Along the upright sides of a glazed door leaf, a 5 mm gap separates the glass from the metal that holds it, both indoors and outdoors. Design one gasket for both faces. The metal is a flat flange that ends in a rim, 2 mm wide and 1 mm high, standing toward the glass; the rim's outer side is 81 mm from the leaf's edge and the glass begins at 69 mm. The gasket must keep rain out, hold the glass without rattling, hide the metal's edge and stay put while the glass goes in. Leaves are 1925 mm high with 45 degree corners, and are glazed upright, once they hang. It lives in sun and frost, and 24,000 lengths are needed a year.

Sun, frost and constant pressure point to EPDM, and a constant section to extrusion. The ends are cut at 45 degrees to follow the leaf's corners.

Free, the gasket stands 6 mm high, and 6.2 mm with the tape on its back. The gap is 5 mm, so the glass squeezes it by 1.2 mm, or 20 per cent. The squeeze falls on two lips, 1.6 mm thick at the root and 0.8 mm at the tip. They give way more easily than a solid strip would, and two lines of contact give rain a second barrier. Between them the body is 3 mm thick.

A notch fits over the flange's 2 x 1 mm rim and locates the strip sideways while the glass is put in. But the notch has no undercut: with it alone, nothing holds the strip against the upright flange until the glass presses on it, and the outdoor gasket can fall off before then. So the flat back, 5.5 mm wide, carries a double-sided tape for EPDM, 5 mm wide and 0.2 mm thick, along its whole length. The fitter wipes the flange clean, peels off the liner and presses the strip on. Beyond the rim, a nose reaches 2 mm past the metal, down over its edge, and hides it. The whole section is 9.5 mm wide and starts 4.5 mm in from the edge of the glass.

The part in CadQuery (millimetres):

```python
"""Long gasket."""

import cadquery as cq

LEAF_H = 1925
WALL = 2
BEAD_X = 81
GLASS_Y = 29
GASKET_X = 73.5
GASKET_T = 5


def gasket_section():
    """Two lips, drawn 1 into the glass. The flat back carries a tape, 5 x 0.2, that isn't drawn."""
    back, tips, edge = GLASS_Y - GASKET_T, GLASS_Y + 1, BEAD_X + 2
    return cq.Workplane("XY").polyline([
        (GASKET_X, back), (BEAD_X - WALL, back), (BEAD_X - WALL, back + 1), (BEAD_X, back + 1), (BEAD_X, back - 1), (edge, back + 1), (edge, tips),
        (edge - 0.8, tips), (edge - 1.6, back + 3), (GASKET_X + 1.6, back + 3), (GASKET_X + 0.8, tips), (GASKET_X, tips),
    ]).close()


section = gasket_section()
length = LEAF_H

# 45 degree mitres at both ends
mitred = (
    cq.Workplane("XZ")
    .polyline([(0, -length / 2), (length / 2, 0), (0, length / 2)])
    .close()
    .extrude(2 * GLASS_Y, both=True)
)

piece = section.extrude(length / 2, both=True).intersect(mitred)

result = piece
```
